Users open a cabinet drawer by this visible panel, with one hand and from anywhere across its width, and nothing may stand proud of its face. It sits flush in an opening 406 mm wide, one of three stacked at a pitch of 192 mm, with even gaps of 2 to 4 mm. The drawer slides begin 23 mm behind the face. The drawer box ends in a plate of 0.6 mm steel, 398 mm wide, that lies 10 mm behind the face and reaches 159 mm above the panel's lower edge; its bottom and sides have flanges 12 mm deep that point rearward, its top has one as deep that leans back to suit the panel, and it can brace the panel. A tug of 100 N may come at either end of the grip. Hands touch the edges daily. The works has no dies for this product; it needs 6,000 panels a year.

The grip has to run the full width without projecting, so the sheet itself forms it. The flat face is 153 mm high. Above it the sheet slopes back 21.2 mm over a rise of 15 mm, goes up as a recess wall, folds forward and turns down as a 12 mm lip flush with the face. Fingers enter through a 24 mm opening and find about 19 mm behind the lip. The lip's edge is hemmed and its corners are rounded to 2 mm.

The panel is 400 x 189 mm, which leaves 3 mm at each side and between fronts. It is DC01 of 0.8 mm, because a tug at one end bends the recess wall, which has no end plate.

Flanges 22 mm deep along the bottom and sides give the box's plate somewhere to be spot welded, and they stop 1 mm short of the slides. The plate's top flange is spot welded to the back of the slope and braces the grip. The hem and lip are folded first, then the slope and top edge, and the flanges last.

The part in FreeCAD (millimetres):

```python
"""Drawer front. x runs up the front from its lower edge."""

import FreeCAD as App
import Part
from FreeCAD import Vector

FRONT_T = 0.8
BEND_R = 1.0  # inside; thicker sheet bends at its thickness
RELIEF = 2  # notch at the ends of a bend
HEM = 5  # its inside radius is half the thickness
WIDTH = 450
STILE = 22
OPENING = WIDTH - 2 * STILE
GAP, PITCH = 3, 192
FRONT_W, FRONT_H = OPENING - 2 * GAP, PITCH - GAP
FRONT_D = 22  # leaves room for the punch behind the lip
FACE_H, SLOPE_H, LIP_H, LIP_R = 153, 15, 12, 2
FRONT_FLANGE_L = FACE_H - 3 * RELIEF


def extruded(wire, length):
    """A profile in the xz plane, extruded along y and centred on it."""
    return Part.Face(wire).extrude(Vector(0, length, 0)).translated(Vector(0, -length / 2, 0))


def nearest_edge(shape, point):
    return min(shape.Edges, key=lambda e: e.CenterOfMass.distanceToPoint(point))


def fold(points, length, t):
    """A strip along y, bent at the points (x, z); the metal lies left of the path."""
    path, radius = [Vector(x, 0, z) for x, z in points], max(BEND_R, t)
    normals = [Vector(0, -1, 0).cross(b - a).normalize() for a, b in zip(path, path[1:])]
    opposite = [
        p + (n1 + n2) * (t / (1 + n1.dot(n2)))
        for p, n1, n2 in zip(path, normals[:1] + normals, normals + normals[-1:])
    ]
    strip = extruded(Part.makePolygon(path + opposite[::-1] + path[:1]), length)
    for i in range(1, len(path) - 1):
        outer, inner = path[i], opposite[i]
        if normals[i - 1].cross(normals[i]).y > 0:
            outer, inner = inner, outer
        for corner, r in ((inner, radius), (outer, radius + t)):
            strip = strip.makeFillet(r, [nearest_edge(strip, corner)])
    return strip


def relief(at, length, t):
    """The notch in the edge at x = at for a bend of this length."""
    return Part.makeBox(
        2 * RELIEF, length + 2 * RELIEF, t, Vector(at - RELIEF, -length / 2 - RELIEF, 0)
    )


def flange(at, length, height, t):
    """Folds up the edge at x = at."""
    return fold([(at - RELIEF, 0), (at, 0), (at, height)], length, t)


def hem(at, length, t):
    """Folds the edge at x = at back on itself."""
    radius = 1.5 * t
    x = at - radius
    outside = [Vector(at - RELIEF, 0, 0), Vector(x, 0, 0)]
    end = [
        Vector(x, 0, 2 * radius),
        Vector(at - HEM, 0, 2 * radius),
        Vector(at - HEM, 0, 2 * radius - t),
        Vector(x, 0, 2 * radius - t),
    ]
    inside = [Vector(x, 0, t), Vector(at - RELIEF, 0, t)]
    edges = [
        Part.LineSegment(outside[0], outside[1]).toShape(),
        Part.Arc(outside[1], Vector(at, 0, radius), end[0]).toShape(),
        Part.LineSegment(end[0], end[1]).toShape(),
        Part.LineSegment(end[1], end[2]).toShape(),
        Part.LineSegment(end[2], end[3]).toShape(),
        Part.Arc(end[3], Vector(at - t, 0, radius), inside[0]).toShape(),
        Part.LineSegment(inside[0], inside[1]).toShape(),
        Part.LineSegment(inside[1], outside[0]).toShape(),
    ]
    return extruded(Part.Wire(edges), length)


def turned(part, angle):
    return part.rotated(Vector(0, 0, 0), Vector(0, 0, 1), angle)


t = FRONT_T
recess, under, lip_end = FRONT_D - t, FRONT_H - t, FRONT_H - LIP_H
lip_edge = lip_end + 1.5 * t

front = fold(
    [(0, 0), (FACE_H, 0), (FACE_H + SLOPE_H, recess), (under, recess), (under, t), (lip_edge, t)],
    FRONT_W,
    t,
)
front = front.makeFillet(
    LIP_R,
    [nearest_edge(front, Vector(lip_edge, y, t / 2)) for y in (-FRONT_W / 2, FRONT_W / 2)],
)
front = front.fuse(turned(hem(LIP_H, FRONT_W - 2 * LIP_R, t), 180).translated(Vector(FRONT_H, 0, 0)))

end_l = FRONT_W - 2 * RELIEF
front = front.cut(relief(0, end_l, t)).fuse(turned(flange(0, end_l, FRONT_D, t), 180))

middle = Vector(RELIEF + FRONT_FLANGE_L / 2, 0, 0)
for angle in (90, 270):
    front = front.cut(turned(relief(FRONT_W / 2, FRONT_FLANGE_L, t), angle).translated(middle))
    front = front.fuse(turned(flange(FRONT_W / 2, FRONT_FLANGE_L, FRONT_D, t), angle).translated(middle))

result = front.removeSplitter()
Part.show(result)
```
